On a spraying drone's landing gear, this joint connects a leg to a skid. The skid is a level 20 mm tube that runs through, its axis 17 mm above the ground; the leg is a 25 mm tube, square to the skid, leaning 18.5° from upright and ending 13 mm from the skid's axis. A 3.2 mm hole crosses the skid on the leg's centreline, square to both tubes. Each joint bears about 165 N with the full aircraft standing, and 82 N along the skid when it lands with drift. Neither tube may work loose under rotor vibration of 29 to 41 Hz. The yearly need is 12,000.

Vibration makes play the main enemy, so the leg's socket is slit and has two lugs for an M4 pinch bolt, 20 mm from the leg's axis. The bore is 25.15 mm, which goes on by hand and closes tight. The leg enters 39 mm and stops on a shoulder, so its height needs no measuring.

The skid runs through a 38 mm collar with a 20.3 mm bore. A 3.4 mm cross hole takes an M3 bolt through the skid's own hole, which stops it from sliding under the 82 N and from turning.

Glass-filled nylon can be moulded with both sockets in one piece, with a slide for the leg's seat and a small one from each side for the cross hole, which lies square to the other draws. The skid's bore widens by 0.4 mm toward each end so that the two mould halves draw. The collars' walls are about 2.5 to 3 mm. The collar's 13 mm radius stays 4 mm off the ground.

The part in CadQuery (millimetres):

```python
"""Skid tee. The origin is where the axes of leg and skid meet; y runs along the skid and z up the leg, so the ground lies 18.5 degrees off level here."""

import cadquery as cq

SKID_D = 20
LEG_D = 25
LEG_FROM = 13
COLLAR_D = 31
TEE_MOUTH = 52
PINCH_R = 20
PINCH_IN = 9
PINCH_HALF = 5.25
SKID_COLLAR = SKID_D + 6
TUBE_PLAY = 0.3
LEG_SEAT = LEG_D + 0.15


def skid_round(d, d2):
    """A round bar along the skid, d across in the middle and d2 at both ends."""
    return (
        cq.Workplane("XY")
        .polyline([(0, -19), (d2 / 2, -19), (d / 2, 0), (d2 / 2, 19), (0, 19)])
        .close()
        .revolve(360, (0, 0, 0), (0, 1, 0))
    )


def leg_round(points):
    """A solid turned about the leg's axis, from points of radius and height."""
    return cq.Workplane("XZ").polyline(points).close().revolve(360, (0, 0, 0), (0, 1, 0))


# The leg's socket, and two pinch lugs toward -x
leg_collar = leg_round([
    (0, 0),
    (SKID_D / 2 + 2, 0),
    (COLLAR_D / 2, LEG_FROM),
    (COLLAR_D / 2, TEE_MOUTH),
    (0, TEE_MOUTH),
])
lug_outline = cq.Sketch().rect(PINCH_R - 4, 2 * PINCH_IN - 4).vertices().fillet(3)
lug = (
    cq.Workplane("XZ", origin=(-(PINCH_R + 16) / 2, 0, TEE_MOUTH - PINCH_IN))
    .placeSketch(lug_outline)
    .extrude(PINCH_HALF, taper=2)
)

# The leg's seat with its lead-in and its slit, and the hollow behind its shoulder
leg_seat = leg_round([
    (0, 0),
    ((SKID_D - 3) / 2, 0),
    ((LEG_D - 3) / 2, LEG_FROM - 0.9),
    (LEG_SEAT / 2, LEG_FROM),
    (LEG_SEAT / 2, TEE_MOUTH - 0.6),
    (LEG_SEAT / 2 + 0.6, TEE_MOUTH),
    (0, TEE_MOUTH),
])
slit = (
    cq.Workplane("YZ")
    .polyline([(1.3, TEE_MOUTH), (1, TEE_MOUTH - 28), (-1, TEE_MOUTH - 28), (-1.3, TEE_MOUTH)])
    .close()
    .extrude(-30)
)
pinch_hole = (
    cq.Workplane("XZ", origin=(-PINCH_R, 0, TEE_MOUTH - PINCH_IN))
    .circle(4.5 / 2)
    .extrude(10, both=True)
)
cross_hole = cq.Workplane("YZ").circle(3.4 / 2).extrude(20, both=True)

result = (
    skid_round(SKID_COLLAR, SKID_COLLAR - 0.4)
    .union(leg_collar)
    .union(lug)
    .union(lug.mirror("XZ"))
    .cut(leg_seat)
    .cut(slit)
    .cut(pinch_hole)
    .cut(skid_round(SKID_D + TUBE_PLAY, SKID_D + TUBE_PLAY + 0.4))
    .cut(cross_hole)
)
```
